Over a mower's steering axis sit a motor and an angle sensor, with two gears turning beneath them. One part must carry both at the right height and spacing. Origin: steering axis, on the bracket's top face; x left, y rearward, in mm.

- Bracket: four M6 points at x −32 and 50, y −56 and 63.
- Motor: mounting face at z 38, four M4 at (±15, −13) and (±15, 35), and a 13 mm boss on the axis, 1 deep.
- Sensor: same face, axis at (60, 0), 12 mm nose, screws at (60, ±19).
- Gears at z 27 to 30; the larger one is 78 across, on the sensor's axis. The smaller one is fixed to the steering stem, which turns in bearings on the bracket and reaches z 35. The motor's shaft sits loosely in the stem and turns it by a cross pin.
- Torque: 7 N m at stall.
- Splashes and grass dust under a cover. One per machine, 1,500 machines a year.

I bridge the gears with a hat of 2 mm sheet: two feet, two legs and a flat top. Motor and sensor share that top, so one laser cut sets their 60 mm spacing. Separate posts would add up their errors. The cut doesn't set the mesh, since the smaller gear turns with the stem in the bracket, and M6 bolts in 6.6 holes let the stay shift at least 0.3 each way. The motor moves with the stay, and its shaft must remain loose in the stem. So slide the stay until, from lock to lock, the shaft and its cross pin don't bind and the gears run with a little play, and only then tighten its four bolts.

The larger gear reaches y −39, so the front leg's inner face stands at −41. The rear leg's is at 48. Both ends stay open, and the gear passes out at the side. The top's underside is at 36, 1 above the stem.

The load is small. The bolts lie about 72 from their centre, so 7 N m puts some 24 N on each. Mild steel of 2 mm is ample, bends cleanly and is painted afterwards. A 14 hole takes the motor's boss, and a 12.2 hole takes the sensor's nose.

CAD program (build123d, mm):

```python
"""Steering stay. Bridge over the gears for the motor and the angle sensor; the origin lies on the steering axis, under its feet."""

import math
from build123d import *

SHEET = 2
BRACKET_Z = 270
MODULE = 2
STEER_TEETH = 23
SENSOR_TEETH = 37
SENSOR_X = MODULE * (STEER_TEETH + SENSOR_TEETH) / 2
STAY_Z, STAY_LEGS = 308, (-43, 50)
STAY_BOLTS = [(x, y) for x in (-32, 50) for y in (STAY_LEGS[0] - 13, STAY_LEGS[1] + 13)]  # from the steering axis
WORM_SCREWS = [(side * 15, y) for side in (1, -1) for y in (-13, 35)]
ANGLE_SCREWS = [(SENSOR_X, 19), (SENSOR_X, -19)]


def outline(points):
    """A face through corners (u, v) or (u, v, radius)."""
    if sum(a[0] * b[1] - a[1] * b[0] for a, b in zip(points, [*points[1:], points[0]])) < 0:
        points = points[::-1]
    face = Face(Wire.make_polygon([p[:2] for p in points]))
    for u, v, *radius in points:
        if radius:
            face = face.fillet_2d(radius[0], [face.vertices().sort_by_distance((u, v, 0))[0]])
    return face


def strip(points, thickness, radius):
    """Section of bent sheet: it lies left of the line through the points, with this inner radius at each bend."""
    line = [Vector(p) for p in points]
    ways = [(b - a).normalized() for a, b in zip(line, line[1:])]
    near, far = [], []
    for p, a, b in zip(line, ways[:1] + ways, ways + ways[-1:]):
        q = p + Vector(0, 0, 1).cross(a + b) * (thickness / (1 + a.dot(b)))
        turn = a.cross(b).Z
        radii = ((radius + thickness,), (radius,)) if turn > 0 else ((radius,), (radius + thickness,)) if turn < 0 else ((), ())
        near.append((p.X, p.Y, *radii[0]))
        far.append((q.X, q.Y, *radii[1]))
    return outline(near + far[::-1])


def slab(face, start, end, plane=Plane.XY, taper=0, mode=Mode.ADD):
    """Extrudes a face from one level of a plane to another; a taper narrows it on the way."""
    return extrude(plane.offset(start) * face, abs(end - start), dir=plane.z_dir * math.copysign(1, end - start), taper=taper, mode=mode)


def post(spots, diameter, start, end, plane=Plane.XY, taper=0, mode=Mode.ADD):
    """Round bosses or holes at the spots of a plane, from one level to another; the diameter holds at the end."""
    radius, length = diameter / 2, abs(end - start)
    way = plane.z_dir * math.copysign(1, start - end)
    seats = [Plane(plane.from_local_coords((u, v, end)), z_dir=way) for u, v in spots]
    foot = radius + length * math.tan(math.radians(taper))
    return add([Solid.make_cone(radius, foot, length, seat) if taper else Solid.make_cylinder(radius, length, seat) for seat in seats], mode=mode)


def holes(spots, diameter, start, end, plane=Plane.XY, taper=0):
    return post(spots, diameter, start, end, plane, taper, Mode.SUBTRACT)


SIDE = Plane.YZ  # (y, z), levels count along x
ORIGIN = [(0, 0)]

(front, rear), top = STAY_LEGS, STAY_Z - BRACKET_Z
with BuildPart() as stay:
    slab(strip([(front - 23, 0), (front + SHEET, 0), (front + SHEET, top - SHEET), (rear - SHEET, top - SHEET), (rear - SHEET, 0), (rear + 23, 0)], SHEET, SHEET), -44, 74, SIDE)
    holes(ORIGIN, 14, top - SHEET, top)
    holes([(SENSOR_X, 0)], 12.2, top - SHEET, top)
    holes([*WORM_SCREWS, *ANGLE_SCREWS], 4.5, top - SHEET, top)
    holes(STAY_BOLTS, 6.6, 0, SHEET)

result = stay.part
```
